Background: the knob of a guitar tuning peg is drawn down by a screw, and the player sets its stiffness with that screw. A spring in the stack keeps the setting as the parts wear.

Requirements:
- It sits round a 4.4 mm turning stem, between a flat plastic washer 7.1 mm across and the flat acrylic seat of the knob.
- Height at the normal setting: 0.4 mm. Force there: about 30 N.
- It follows at least 0.1 mm of wear.
- String load can press it with 100 N. It must then act as a solid washer and recover afterwards.
- It slides on the plastic washer without scraping it.
- Its edge can be seen, and sweat reaches it.
- 300,000 a year.

With only 0.4 mm of height, a coil is out of the question. A ring of spring steel bowed about one axis fits. It is blanked and bowed from 0.35 mm strip of hard-rolled stainless spring steel 1.4310, which needs no hardening or blackening. Blackened spring steel would rust at the visible edge, since blackening does not hold off sweat. The stainless strip is about a tenth less stiff, and still gives some 29 N at the normal setting.

At the normal setting the bow is 0.05 mm. Free, the washer is 0.53 mm high, so it can follow 0.13 mm of wear. The 100 N load closes the remaining 0.05 mm and the washer lies flat as a solid stop; the bow is low enough for it to spring back.

The ring is 7 mm across with a 4.6 mm bore, loose on the stem. It goes in crown down: the smooth middle of the bow slides on the plastic, while the two raised tips press on the knob and turn with it.

The model, in CadQuery:

```python
"""Spring washer. Bowed washer, as squeezed by the knob's screw: it presses with about 30 N, and springs back from flat.
Its smooth crown slides on the plastic washer; its tips turn with the knob."""

import cadquery as cq

WASHER_BORE = 4.6
# Strip: hard-rolled stainless spring steel 1.4310, left bright
SPRING_D, SPRING_T, SPRING_FITTED, SPRING_FREE = 7, 0.35, 0.4, 0.53


def ring(d, bore, thickness):
    return cq.Workplane("XY").circle(d / 2).circle(bore / 2).extrude(thickness)


r, bow = SPRING_D / 2, SPRING_FITTED - SPRING_T
washer = (
    cq.Workplane("XZ")
    .moveTo(-r, bow)
    .threePointArc((0, 0), (r, bow))
    .lineTo(r, SPRING_FITTED)
    .threePointArc((0, SPRING_T), (-r, SPRING_FITTED))
    .close()
    .extrude(SPRING_D, both=True)
    .intersect(ring(SPRING_D, WASHER_BORE, SPRING_FREE))
)

result = washer
```
